I'd like you to take the running seal of an air piston. It also has to guide the piston, because the metal must never touch the bore.

The bore is 50 mm, with 30° lead-ins at both ends. The piston's crown is 49 mm across. Its groove is 7.2 mm wide and 47.55 mm across at the lands. A deeper groove in the middle, 43.4 mm across and 3.3 mm wide, holds an O-ring of 43 × 2.5 that should push your part outward. The part must go on over the crown in one piece.

Pressure is up to 8.4 bar from one side, with a 30.5 mm stroke at about 60 mm/s, greased, from -20 to 80 °C. A stalled actuator presses the crown sideways with about 1.6 kN. Each actuator has two, so 12,000 a year.

A rubber ring alone would seal but could not carry 1.6 kN sideways. A band of hard TPU, moulded in one piece, can do both, with the O-ring behind it as its spring.

It is 7 mm wide for the 7.2 mm groove. Its bore is 47.8 mm, so it stretches 2.5 % to pass the 49 mm crown. The outside is moulded 50.1 mm, slightly tight in the bore, and squeezes the O-ring by about 14 %.

In the bore, the band floats 0.075 mm off the groove's lands. Under side load it bears on them long before the crown has used its 0.5 mm of clearance. The sealing land is 5.4 mm wide, but its middle 3.3 mm lies over the O-ring's groove, with no metal close behind it. The side load goes through the other 5.4 − 3.3 = 2.1 mm, so the pressure there is about 1,600 / (2.1 × 50) = 15 MPa. That is the figure the TPU must carry. It may give 0.5 − 0.075 = 0.425 mm before the crown touches the bore; whether it stays within that at 80 °C is still to be tried, with 1.6 kN on the first mouldings. Both edges fall away to 49.5 mm to enter the lead-ins.

CAD program (build123d, mm):

```python
"""Sliding seal. Seal and guide band in one: it floats on its O-ring, and bears on the groove's lands long before the crown could touch the bore. Drawn as moulded."""

from math import radians, tan
from build123d import *

BORE = 50
BUSH_DRAFT = 0.6
BAND_WIDTH = 7
BAND_BORE = 47.8
BAND_LAND = 5.4
BAND_CROWN = 0.05


def slope(angle):
    return tan(radians(angle))


def outline(corners, plane=Plane.XY):
    """A closed outline through (u, v) or (u, v, corner radius)."""
    with BuildSketch() as shape:
        with BuildLine():
            Polyline([c[:2] for c in corners], close=True)
        make_face()
        for u, v, r in (c for c in corners if len(c) == 3):
            fillet(shape.vertices().sort_by_distance((u, v, 0))[0], r)
    return plane * shape.sketch


def turned(corners):
    """The solid of revolution about z of an outline in (radius, z)."""
    with BuildPart() as solid:
        revolve(outline(corners, Plane.XZ), Axis.Z)
    return solid.part


inner, outer, half = BAND_BORE / 2, BORE / 2, BAND_WIDTH / 2
lean = half * slope(BUSH_DRAFT)

result = turned([(inner + lean, -half), (outer - 0.25, -half), (outer + BAND_CROWN, -BAND_LAND / 2), (outer + BAND_CROWN, BAND_LAND / 2), (outer - 0.25, half), (inner - lean, half)])
```
